Tread for the driven rear wheels of a 1.36 kg robot that fights on flat, dusty indoor floors.

- Datum: the tyre's inner edge, toward the chassis.
- Wheel core: nylon, 39.4 mm in diameter, under the tyre from 0 to 28 mm. It has ten slots, 2.5 mm wide and 0.6 mm deep, from 1.8 to 26.2 mm.
- The axle is 22.5 mm above the floor.
- Drive: up to 0.55 N m, forward and back, which is 24 N at the floor. The tyre must not turn on its core.
- It also lands on its edges, and drives the robot when that lies on its back.
- The same tyre must serve left and right.
- Quantity: six a year.

Grip and shock both call for rubber. Moulded round the core, it fills the ten slots, which carry the torque without relying on the bond alone.

The axle's height fixes 45 mm outside, so the rubber is 2.8 mm thick. Thirty grooves, 1.1 mm deep, give dust somewhere to go and leave 1.7 mm beneath them. They widen from 0.7 mm at the floor to 1.8 mm at the mouth, so they release from the mould, and the ribs are broader at the root than at the top.

The ribs twist by 12 degrees across the tyre, so one rib takes over gradually from the next. The grooves run out at the inner edge, and the mould can be drawn off that way with a slight turn. At the outer edge a smooth 1.5 mm band joins the ribs, where landings would tear single ones.

The part in FreeCAD (millimetres):

```python
"""Rear tyre. Z runs outward along the axle from the robot's middle, so the tyre's inner edge is at z = 91.5."""

import FreeCAD as App
import Part
from FreeCAD import Vector

WHEEL_D = 45
CORE_D = 39.4
REAR_TYRE_Y = (91.5, 119.5)
REAR_RIBS = 30
TREAD_TWIST, TREAD_DEPTH, TREAD_RIM = 12, 1.1, 1.5
TREAD_FLOOR, TREAD_MOUTH = 0.7, 1.8
KEYS, KEY_W, KEY_DEPTH = 10, 2.5, 0.6  # slots that key the cast tread
RIM_Y = 89.5
CORE_WALL = 1.8


def polar(shape, count):
    return [shape.rotated(Vector(0, 0, 0), Vector(0, 0, 1), i * 360 / count) for i in range(count)]


def rim_blank(tyre_y):
    rim = Part.makeCylinder(CORE_D / 2, tyre_y[1] - RIM_Y, Vector(0, 0, RIM_Y))
    key = Part.makeBox(
        2 * KEY_DEPTH,
        KEY_W,
        tyre_y[1] - tyre_y[0] - 2 * CORE_WALL,
        Vector(CORE_D / 2 - KEY_DEPTH, -KEY_W / 2, tyre_y[0] + CORE_WALL),
    )
    return rim.cut(polar(key, KEYS))


def tread(tyre_y, ribs):
    """The tyre's outside, solid: right-handed helical ribs that end in a smooth rim."""
    r = WHEEL_D / 2
    groove = Part.Face(Part.makePolygon([
        Vector(r - TREAD_DEPTH, -TREAD_FLOOR / 2, 0),
        Vector(r, -TREAD_MOUTH / 2, 0),
        Vector(r, TREAD_MOUTH / 2, 0),
        Vector(r - TREAD_DEPTH, TREAD_FLOOR / 2, 0),
        Vector(r - TREAD_DEPTH, -TREAD_FLOOR / 2, 0),
    ]))
    disc = Part.Face(Part.Wire(Part.makeCircle(r)))
    section = disc.cut(polar(groove, ribs)).Faces[0]

    # the helix turns the section as it climbs the axle
    height = tyre_y[1] - tyre_y[0] - TREAD_RIM
    spine = Part.Wire(Part.makeLine(Vector(0, 0, 0), Vector(0, 0, height)))
    helix = Part.makeHelix(height * 360 / TREAD_TWIST, height, 1)
    sweep = Part.BRepOffsetAPI.MakePipeShell(spine)
    sweep.setAuxiliarySpine(helix, True, False)
    sweep.add(section.OuterWire)
    sweep.build()
    sweep.makeSolid()
    outside = sweep.shape()
    outside.translate(Vector(0, 0, tyre_y[0]))

    rim = Part.makeCylinder(r - 0.1, TREAD_RIM, Vector(0, 0, tyre_y[1] - TREAD_RIM))
    return outside.fuse(rim).removeSplitter()


tyre_y = REAR_TYRE_Y
ribs = REAR_RIBS

outside = tread(tyre_y, ribs)
result = outside.cut(rim_blank(tyre_y)).removeSplitter()
Part.show(result)
```
